We need a lid for the differential's gear case in the rover's body, to keep grease in and loose cables out. One a year.

Datum: centre of the case's flat top. The opening is a 62 mm square with its corners cut off at 15 mm. The case's outer faces lie at ±37 mm both ways, and its slanted corner walls follow the opening, about 2 mm thick. Four M3 holes, threaded 6 mm deep, are at (±34,±14).

Three adhesive cable mounts, each 12.5 mm square, will stand on the lid in a row at x −22, 4 and 22, y 0. They hold signal cables, so the only load is a light pull. The lid comes off for greasing.

Nothing presses on this lid, so a flat plate is enough. I cut it by laser from 1 mm 6061-T6. It needs no bends, and its flat top gives the cable mounts their gluing face.

The outline is 77 by 74 mm with 19 mm corner bevels. It follows the case and reaches more than 4 mm beyond the slanted walls, so the opening is covered even with the play of the screws. The plate is 1.5 mm wider than the case on either side in x, which leaves 4.5 mm from each screw's centre to the edge.

Four 3.4 mm holes take short M3 button screws. A 6 mm screw reaches 5 mm into the 6 mm threads and does not bottom. The outer mounts end at 28 mm from the centre, clear of the screw heads.

The part in build123d (millimetres):

```python
"""Differential lid."""

from collections import namedtuple
from build123d import *

def four(x, y, about=(0, 0)):
    return [(about[0] + i * x, about[1] + j * y) for i in (-1, 1) for j in (-1, 1)]


CLEAR = {2: 2.4, 2.5: 2.9, 3: 3.4, 4: 4.5}


class Bush(namedtuple("Bush", "bore od length flange play")):
    """A polymer bush to ISO 3547: its flange is as thick as its wall, and counts in its length."""

    @property
    def lip(self):
        return (self.od - self.bore) / 2 if self.flange else 0


PIVOT_BUSH = Bush(8, 10, 4, 15, 0.05)
BUSH_FLANGE = PIVOT_BUSH.lip
END_PLAY = 0.1
MITRE_BACK = 30
DIFF_IN = MITRE_BACK + END_PLAY + BUSH_FLANGE
DIFF_OUT = 37
DIFF_PAD = 36
LID_T = 1
DIFF_HOLES = four((DIFF_IN + DIFF_OUT) / 2, 14)


def outline(corners, plane=Plane.XY):
    """A sketch through corners (x, y) or (x, y, size): a positive size rounds the corner, a negative one bevels it."""
    with BuildSketch(plane) as sketch:
        with BuildLine():
            Polyline([corner[:2] for corner in corners], close=True)
        make_face()
        for x, y, size in (corner for corner in corners if len(corner) == 3):
            vertex = sketch.vertices().sort_by_distance((x, y, 0))[0]
            if size > 0:
                fillet(vertex, size)
            else:
                chamfer(vertex, -size)
    return sketch.sketch


def holes(points, d):
    """Through holes along z."""
    with Locations(*points):
        Hole(d / 2)


with BuildPart() as lid:
    extrude(outline([(i * (DIFF_OUT + 1.5), j * DIFF_OUT, DIFF_PAD / 2 - DIFF_OUT) for i, j in ((1, 1), (-1, 1), (-1, -1), (1, -1))]), LID_T)
    holes(DIFF_HOLES, CLEAR[3])

result = lid.part
```
